We need 300 a year of the piece that backs the front blade of a floor scrubber's squeegee and forms the front of its suction chamber. The blade's rear face curves at 796 mm radius about a point on the centreline. Six M4 thumb screws clamp the blade from the front, at 4, 10 and 18° each side, 42 mm above the floor. Above is a flat plate whose underside is 59 mm from the floor. The chamber's rear wall has its inner face at 520 mm radius about a point 316 mm further back, and the two walls must meet at both ends. At least 20 mm of blade must stay free to bend. Drag on the blades is up to 90 N, and the cleaner is alkaline.

An arc that carries screws and holds a vacuum wants a weldable strip, so I laser-cut it from stainless 304 and roll it to the blade's radius.

It is 4 mm thick. That gives an M4 thread of 0.7 mm pitch more than five turns, enough for screws that are tightened by hand and often undone. The threads are tapped after welding, so heat doesn't spoil them.

The strip is 35 mm high. Its top meets the plate above, and its lower edge stays 24 mm off the floor, which leaves the blade room to bend.

Each end lies at 21.8° from the centreline, where the 800 mm rear face meets the 520 mm wall. The chamber closes there without end caps.

The model, in build123d:

```python
"""Front wall."""

import math
from build123d import *

UP = (0, 0, 1)
RIGHT = (1, 0, 0)
CUT = Mode.SUBTRACT


def at(point, way=UP, across=None):
    """A place whose z points along way."""
    return Plane(origin=point, x_dir=across, z_dir=way).location


def on_arc(centre, radius, angles, z, facing):
    """Places on a squeegee arc, facing away from its centre (1) or toward it (-1)."""
    return [Pos(0, centre, z) * Rot(0, 0, a) * at((0, -radius, 0), (0, -facing, 0), RIGHT) for a in angles]


def rod(diameter, z0, z1, place=Location(), mode=Mode.ADD):
    """A cylinder along the z of a place, in the piece that is being built."""
    with Locations(place * Pos(0, 0, (z0 + z1) / 2)):
        Cylinder(diameter / 2, abs(z1 - z0), mode=mode)


def oval(length, width, z0, z1, place=Location(), mode=Mode.ADD):
    """A bar with round ends, in the piece that is being built."""
    with BuildSketch(Plane(place).offset(z0)) as shape:
        SlotOverall(length, width)
    extrude(shape.sketch, z1 - z0, dir=Plane(place).z_dir, mode=mode)


BEAM_Z = 59  # underside of the beam's top plate
REAR_ARC, FRONT_Y = (238, 49), 554  # y of the centres; half angle. The front blade ends on the rear wall, and so shuts the suction chamber
REAR_LAYERS, FRONT_LAYERS = (520, 524, 528, 530), (800, 796, 793, 791)  # radii of wall, blade and strap
BLADE_Z = 42
FRONT_SCREWS = on_arc(FRONT_Y, FRONT_LAYERS[3], (-18, -10, -4, 4, 10, 18), BLADE_Z, -1)


def arc_band(centre, start, end, r0, r1):
    """A part of a ring behind its centre, between two angles."""
    ends = [[(Pos(0, centre) * Rot(0, 0, a) * Pos(0, -r)).position for a in (start, (start + end) / 2, end)] for r in (r0, r1)]
    return Face(Wire([*(Edge.make_three_point_arc(*e) for e in ends), *(Edge.make_line(ends[0][k], ends[1][k]) for k in (0, 2))]))


def front_arc(radius):
    """The centre of the front layers, and the angles at which this radius meets the rear wall."""
    apart = FRONT_Y - REAR_ARC[0]
    half = math.degrees(math.acos((radius ** 2 + apart ** 2 - REAR_LAYERS[0] ** 2) / (2 * radius * apart)))
    return FRONT_Y, -half, half


arc = front_arc(FRONT_LAYERS[0])
radii = FRONT_LAYERS[0:2]
z0 = 24
places = FRONT_SCREWS
diameter = 4
slots = ()
notches = ()

with BuildPart() as piece:
    extrude(Pos(0, 0, z0) * arc_band(*arc, *radii), BEAM_Z - z0, dir=UP)
    for place in places:
        rod(diameter, -14, 14, place, CUT)
    for place in slots:
        oval(24, 5.2, 0, 14, place, CUT)
    for place in on_arc(arc[0], radii[0], notches, 0, 1):
        with Locations(place):
            Box(10, 10, 12, mode=CUT)

result = piece.part
```
